- What the fingers hook round when a full, wet pool robot is lifted by the lip of its top cover.
- Datum: middle of the lip's inner edge. The edge is 2.5 mm thick and bows: 4.2 mm back and 3 mm down by x ±72.
- Fixing points: bosses for 2.9 mm screws, entering from below, end at x ±18 (7.3 back, 3.2 up) and x ±54 (9.4 back, 1.7 up).
- The lip's inner face rises 8 mm from the edge and leans 1 mm back. From there the cover's underside slopes up, to about 19 mm above the edge 11 mm behind it.
- The hand's pocket is 173 mm wide; its rear wall is 35 mm behind the edge.
- Pull of the fingers: 150 N, of which 120 N forward and 90 N up.
- Sun, chlorinated and salt water.
- 30,000 a year.

A pull of 150 N on a bare 2.5 mm edge, over 80 mm of fingers, is 0.75 N/mm² and hurts. A bar 13 mm deep brings that to 0.14. It follows the lip's bow, is 144 mm long and hangs 1.5 mm below the edge, so the fingers meet the bar first. Its lower rear corner, where they curl round, is eased over 8 mm. To the pocket's rear wall about 22 mm remain for the fingers in the middle, and 18 mm at the ends.

I mould it in ASA as a trough with 2.5 mm walls, open upward, so there is no thick section to sink and the open side is hidden. The rim is low at the front, where the cover leans over it. At the rear it ends about 11 mm below the cover, so the fingertips reach past it and press on its edge. Left square, that edge would bite into them under the robot's weight, so it is rounded to a radius of about 1 mm along the whole bar.

The upward part of the pull presses the bar on the four bosses. The forward part loads each screw with 30 N across. The screw heads sit in recesses, clear of the fingers.

CAD program (FreeCAD, mm):

```python
"""Handle grip. What the fingers hook round when the robot is lifted.

Drawn in the robot's place: the datum, the middle of the lip's inner edge, is at (0, -187.8, 190); y points back, z up. The deck is the top cover.
"""

import math
import FreeCAD as App
import Part
from FreeCAD import Vector

WALL = 2.5
GRIP_X, GRIP_LIP, GRIP_BOW, GRIP_SCREW_X, GRIP_SEAT = 72, (-187.8, 190), (4.2, -3), (-54, -18, 18, 54), (7, 3.4)  # the inner edge of the deck's lip in the middle, its shift at the ends, and a screw's seat from it
CLEAR = {2.2: 2.5, 2.9: 3.3, 3: 3.3, 3.5: 3.9, 4.2: 4.6}


def lean(height, draft=1.0):
    return abs(height) * math.tan(math.radians(draft))


def peg(at, d, z0, z1, draft=0.75):
    """A boss or a core pin along z: d across at z0, narrowing toward z1 by its draft."""
    return Part.makeCone(d / 2, d / 2 - lean(z1 - z0, draft), abs(z1 - z0), Vector(*at, z0), Vector(0, 0, z1 - z0))


def oblong(length, width, z, at=(0, 0)):
    x, y = at
    corners = [(-1, -1), (1, -1), (1, 1), (-1, 1), (-1, -1)]
    return Part.makePolygon([Vector(x + i * length / 2, y + j * width / 2, z) for i, j in corners])


def slab(at, length, width, z0, z1, draft=1.0):
    """A rib, wall or pocket: full size at z0, narrowing toward z1 by its draft."""
    less = lean(z1 - z0, draft)
    return Part.makeLoft([oblong(length, width, z0, at), oblong(length - 2 * less, width - 2 * less, z1, at)], True, True)


def blend(points, trims):
    """A closed outline through corners, each eased over its trim: a length, or under 1 a share of its two sides."""
    points, edges = [Vector(*p) for p in points], []

    def step(i, j):
        way = points[j % len(points)] - points[i]
        return points[i] + way * (trims[i] if trims[i] < 1 else trims[i] / way.Length)

    for i, corner in enumerate(points):
        if trims[i]:
            curve = Part.BezierCurve()
            curve.setPoles([step(i, i - 1), corner, step(i, i + 1)])
            edges.append(curve.toShape())
        edges.append(Part.LineSegment(step(i, i + 1), step((i + 1) % len(points), i)).toShape())
    return Part.Wire(edges)


def hole(at, d, z0, z1):
    return Part.makeCylinder(d / 2, abs(z1 - z0), Vector(*at, z0), Vector(0, 0, z1 - z0))


def on_lip(x, y=0.0, z=0.0):
    """A point so far from the inner edge of the deck's lip."""
    bow = (x / GRIP_X) ** 2
    return x, GRIP_LIP[0] + bow * GRIP_BOW[0] + y, GRIP_LIP[1] + bow * GRIP_BOW[1] + z


def grip_seats():
    return [((x, y), z) for x, y, z in (on_lip(x, *GRIP_SEAT) for x in GRIP_SCREW_X)]


def grip_body(depth):
    """A round bar behind the deck's lip, a little below its edge: its outside, or the room in it."""
    outline = [(0.3 + depth, depth - 1.5), (13.4 - depth, depth - 1.5), (13.8 - depth, 8.5 + depth), (0.5 + depth, 8.5 + depth)]
    rim = 1.5 if not depth else 0  # rounds the rear rim for the fingertips, to a radius of about 1
    sections = [blend([on_lip(k * (GRIP_X + 2) / 2, *q) for q in outline], (2 if not depth else 1, 8 - depth, rim, 0)) for k in range(-2, 3)]
    return Part.makeLoft(sections, True, False, False, 8).common(slab((0, GRIP_LIP[0]), 2 * (GRIP_X - depth), 80, 205, 180))


def grip_top(drop=0.0):
    """All that lies above the grip's rim in front, where it is low because the deck leans over it; the slope runs out at the rear rim."""
    outline = [(-30, 2.6 - drop), (3.2, 2.6 - drop), (50, 38 - drop), (50, 60), (-30, 60)]
    sections = [Part.makePolygon([Vector(*on_lip(k * (GRIP_X + 30) / 2, *q)) for q in outline + outline[:1]]) for k in range(-2, 3)]
    return Part.makeLoft(sections, True, False, False, 8)


grip = grip_body(0).cut(grip_top())
grip = grip.cut(grip_body(WALL).cut([peg(at, 9.6, z - 6, z) for at, z in grip_seats()]))
grip = grip.cut([peg(at, 6.4, z - 7, z - 2) for at, z in grip_seats()] + [hole(at, CLEAR[2.9], z - 3, z) for at, z in grip_seats()])

result = grip
Part.show(result)
```
